Please design a pointed red lamp for a toy racing car. It is a dummy with no light source, but it should look like a lens. Each car has three, 60,000 a year in all.

It is pushed onto a plastic cross axle, 4.8 mm across with 1.84 mm arms. Call the plane where the axle leaves its support zero. The axle is 7.8 mm long, and the lamp's back must stay 0.1 mm or more from zero. At the tail a 4 mm spacer comes first, so there the lamp starts at 4.1 mm and gets only the last 3.7 mm of axle.

Two lamps at the nose point at each other from axles 48 mm apart, and their tips must not touch. On the outer side of each, the front wheel's inner face is 16.3 mm from the lamp's axle. Children turn the lamp by its point, and the axle turns with it. They also pull it off and refit it by hand, within 30 N.

Clear red polycarbonate gives the lens look and takes a child's grip without cracking. It is injection moulded, parted at the flat back.

A round eye of 7.5 mm holds the axle, and a faceted blade runs 20 mm out from it. At the nose that leaves 48 - 40 = 8 mm between the tips. Turned straight outward, the point would reach 20 - 16.3 = 3.7 mm into the front wheel, so a nose lamp can't make a full turn, and the building guide must say to keep it turned clear of the wheel. The tip is blunt, 1.4 mm wide and high. The blade is hollow from behind with a skin of about 1.2 mm, which avoids sink marks in a clear part. Its last 5 mm are solid, though, and about 2.6 mm thick, so a sink mark or bubble can show there; the gate must go into the side of this solid end, at the parting line, to pack it, and be cut flush. On the back, its stub would take up the 0.1 mm that must stay free at the nose.

Polycarbonate is stiff, so a closed cross hole would be either loose or very tight. I slit the eye along the blade, 1 mm wide and 8 mm long, and let it spring on two tips of the axle. Across those tips the hole is 4.79 mm at the mouth and 4.72 at the middle, against 4.8. It grips from the mouth on, so the tail lamp holds on its 3.7 mm too.

CAD program (FreeCAD, mm):

```python
"""Pointed lamp. z runs along the axle, away from its support, and x to the point. z = 0 is the eye's middle: the brief's zero is at z = -4 for the nose lamps, and at z = -8 for the tail lamp."""

import math
import FreeCAD as App
import Part
from FreeCAD import Vector

PITCH = 8
HALF = PITCH / 2
BEAM_W, BEAM_H = 7.4, 7.8
FACE = BEAM_H / 2
AXLE_HOLE_D, AXLE_HOLE_ARM, AXLE_GRIP_D, AXLE_SLIT = 4.86, 1.86, 4.72, 1  # the eye is slit, and springs on two of the axle's tips
DRAFT = 0.6
SLOPE = math.tan(math.radians(DRAFT))
SKIN = 1.2
TOOTH_SLIT = 8
TOOTH_L = 20
TOOTH_ROWS = [(1.2, 3.4, 7), (9, 3.2, 5.2), (15, 2.2, 3.4), (TOOTH_L, 0.7, 1.4)]  # from the axle, half width, height
X = Vector(1, 0, 0)
Z = Vector(0, 0, 1)


def outline(points, x):
    """A closed wire through (y, z) points, across the x axis."""
    corners = [Vector(x, y, z) for y, z in points]
    return Part.makePolygon(corners + corners[:1])


def peg(diameter, start, end):
    """A round boss from z = start, narrowing by the draft toward z = end."""
    height = end - start
    return Part.makeCone(diameter / 2, diameter / 2 - SLOPE * height, height, Vector(0, 0, start))


def axle_hole(slit=PITCH, half=HALF):
    """The standard cross hole along z, narrowest at its middle. A slit runs so far along +x; the two tips on y grip, and all else is clear."""
    lean = 0.9 * SLOPE * half

    def waist(size):
        lower = Part.makeCone(size / 2 + lean, size / 2, half, Vector(0, 0, -half))
        upper = Part.makeCone(size / 2, size / 2 + lean, half)
        return lower.fuse(upper)

    def blade(width, start, end):
        a, b = width / 2, width / 2 + lean
        points = [(b, half), (a, 0), (b, -half), (-b, -half), (-a, 0), (-b, half)]
        return Part.Face(outline(points, start)).extrude(X * (end - start))

    arm = blade(AXLE_HOLE_ARM, -HALF, HALF)
    grip = arm.rotated(Vector(0, 0, 0), Z, 90).common(waist(AXLE_GRIP_D))
    clear = arm.common(waist(AXLE_HOLE_D))
    gap = blade(AXLE_SLIT, 0, slit).common(waist(2 * slit))
    return grip.fuse(clear).fuse(gap).removeSplitter()


def tooth_blade(wall):
    """The tooth, or the hollow a wall inside it. Its sides run on below the face, to be trimmed there."""
    rows = TOOTH_ROWS if not wall else [(4.8, 3.3, 6.2), *TOOTH_ROWS[1:3]]
    sections = []
    for x, w, h in rows:
        right = [(1.05 * w - wall, -FACE - 1.25 * wall - 0.225 * h),
                 (0.9 * w - wall, 0.45 * h - FACE - wall / 2),
                 (0.3 * (w - wall), h - FACE - 1.4 * wall)]
        left = [(-y, z) for y, z in reversed(right)]
        sections.append(outline(right + left, x))
    return Part.makeLoft(sections, True, True)


above_face = Part.makeBox(TOOTH_L + 1, PITCH, BEAM_H, Vector(0, -HALF, -FACE))
tooth = tooth_blade(0).common(above_face)

lamp = peg(BEAM_W + 0.1, -FACE, FACE).fuse(tooth).removeSplitter()
lamp = lamp.cut(tooth_blade(SKIN))
lamp = lamp.cut(axle_hole(TOOTH_SLIT)).removeSplitter()

result = lamp
Part.show(result)
```
